- Job: an air-driven pusher on the back of the little finger in a training glove. It lengthens at 80 kPa to close the finger and shortens at -55 kPa to open it. Pressure can reach 100 kPa.
- Datum: the middle of the first of six holders, 15 mm apart. Each has a bore of 8.9 mm, 5.6 mm long, with its axis 10.5 mm above a cloth strip.
- Before the datum, a root holder with a 9.95 mm bore surrounds an air plug with two 9.3 mm ridges, on which the part must seal. At rest the axis bends by 33° between the two holders, over a 13.6 mm arc.
- The far end is closed and sits in a groove 12.4 mm across, from 2.8 to 5.6 mm beyond the sixth holder's middle.
- Drawn out by 54 mm at 80 kPa, it must still push with 3.7 N.
- Life: 130,000 strokes.
- Quantity: 60,000 a year.

Growing by 54 mm calls for folds, and an airtight closed tube calls for one piece, shut in the mould. I blow-mould it in a polyolefin elastomer of about 88 Shore A, listed as LDPE, with a mean wall of 0.4 mm.

The folds are 17 mm across, which leaves 2 mm above the strip. With 9 mm necks the effective area is about 120 mm², or 9.6 N at 80 kPa.

Three folds fit between holders, and four in the root group: 19 in all, opening by 2.8 mm each. By my estimate of fold stiffness about 4.3 N remains. With two such folds a group, 14 in all, no push would be left.

The root group is moulded along its 33° arc, so it rests without strain. The open neck is 8.2 mm inside and stretches by 13% over the ridges, which makes the seal. A 12 mm bead closes the far end and locks into the groove.

Blown crests come out thinner than the mean, so the life needs a test.

CAD program (CadQuery, mm):

```python
"""Finger bellows short."""

import math
import cadquery as cq

BELLOWS_D, NECK_D, SKIN, FOLD_R, CREST_R = 17, 9, 0.4, 0.5, 0.8  # the mean wall, and the radii at a fold's foot and crest
FOLD_PITCH, BAND, FLANK_LEAN = 3.2, 5.4, 6  # the plain neck between two groups of folds lies in a collar
GROUP_FOLDS, ROOT_FOLDS, ROOT_GROUP_L = 3, 4, 13.6
COLLAR_PITCH = GROUP_FOLDS * FOLD_PITCH + BAND
COLLARS = {"Thumb bellows": 5, "Finger bellows long": 8, "Finger bellows medium": 7, "Finger bellows short": 6}
BEND = {"Thumb bellows": 20, "Finger bellows long": 20, "Finger bellows medium": 32, "Finger bellows short": 33}
BEAD_D = 12


def turned(arc):
    """The round that an arc of three (x, radius) points sweeps about X."""
    start, middle, end = arc
    return (
        cq.Workplane("XY")
        .moveTo(start[0], 0)
        .lineTo(*start)
        .threePointArc(middle, end)
        .lineTo(end[0], 0)
        .close()
        .revolve(360, (0, 0, 0), (1, 0, 0))
        .faces("%TORUS")
        .val()
    )


def ring(place, point):
    """The circle that an (x, radius) point sweeps about X, put in its place."""
    x, radius = point
    return cq.Edge.makeCircle(radius).moved(place * cq.Location(cq.Plane.named("YZ", (x, 0, 0))))


def knuckle_turn(kind, share):
    """The place at that share of the root group's arc, seen from the first collar."""
    angle = BEND[kind]
    radius = ROOT_GROUP_L / math.radians(angle)
    return cq.Location((-BAND / 2, 0, radius), (0, 1, 0), (1 - share) * angle) * cq.Location((0, 0, -radius))


def run(kind):
    """From a bellows' first collar to its last."""
    return (COLLARS[kind] - 1) * COLLAR_PITCH


def fold_arcs(inset, d=BELLOWS_D):
    """One fold as (x, radius), outside or at one wall's inset: its rising foot, crest and falling foot, each about its own x = 0."""
    low, high, foot, crest = NECK_D / 2 + FOLD_R, d / 2 - CREST_R, FOLD_R + inset, CREST_R - inset
    arcs = [(low, foot, (-90, -45, -FLANK_LEAN)), (high, crest, (180 - FLANK_LEAN, 90, FLANK_LEAN)), (low, foot, (180 + FLANK_LEAN, 225, 270))]
    return [
        [(r * math.cos(math.radians(angle)), centre + r * math.sin(math.radians(angle))) for angle in angles]
        for centre, r, angles in arcs
    ]


def shifted(arc, dx):
    """An arc's points, moved along X."""
    return [(x + dx, y) for x, y in arc]


def straight_body(kind, inset):
    """The groups of folds along the digit and the bead at their end as a solid, from the first collar at x = 0."""
    starts = [n * COLLAR_PITCH + BAND / 2 + k * FOLD_PITCH for n in range(COLLARS[kind] - 1) for k in range(GROUP_FOLDS)]
    arcs = [shifted(arc, x + k * FOLD_PITCH / 2) for x in starts for k, arc in enumerate(fold_arcs(inset))]
    arcs += [shifted(arc, run(kind) + BAND / 2 + k * (FOLD_R + CREST_R)) for k, arc in enumerate(fold_arcs(inset, BEAD_D)[:2])]

    last = (-BAND / 2, NECK_D / 2 - inset)
    outline = cq.Workplane("XY").moveTo(-BAND / 2, 0).lineTo(*last)
    for start, middle, end in arcs:
        if math.dist(last, start) > 1e-6:
            outline = outline.lineTo(*start)
        outline = outline.threePointArc(middle, end)
        last = end
    rim_x, rim_r = last
    return (
        outline.lineTo(rim_x + rim_r * math.tan(math.radians(FLANK_LEAN)), 0)
        .close()
        .revolve(360, (0, 0, 0), (1, 0, 0))
    )


def bellows_body(kind, inset):
    """A bellows as a solid: root neck, root group, and from the origin the groups along the digit."""
    neck = cq.Workplane("YZ", origin=(-BAND, 0, 0)).circle(NECK_D / 2 - inset).extrude(BAND)
    faces = [face.moved(knuckle_turn(kind, 0)) for face in neck.faces("not >X").vals()]
    for n in range(ROOT_FOLDS):
        arcs = [(knuckle_turn(kind, (n + k / 2) / ROOT_FOLDS), arc) for k, arc in enumerate(fold_arcs(inset))]
        faces += [turned(arc).moved(place) for place, arc in arcs]
        # the flanks run straight from each round to the next
        for (place, arc), (next_place, next_arc) in zip(arcs, arcs[1:]):
            faces.append(cq.Face.makeRuledSurface(ring(place, arc[-1]), ring(next_place, next_arc[0])))
    faces += straight_body(kind, inset).faces("not <X").vals()
    return cq.Workplane(obj=cq.Solid.makeSolid(cq.Shell.makeShell(faces)))


kind = "Finger bellows short"

outer, inner = bellows_body(kind, 0), bellows_body(kind, SKIN)

result = outer.cut(inner)
```
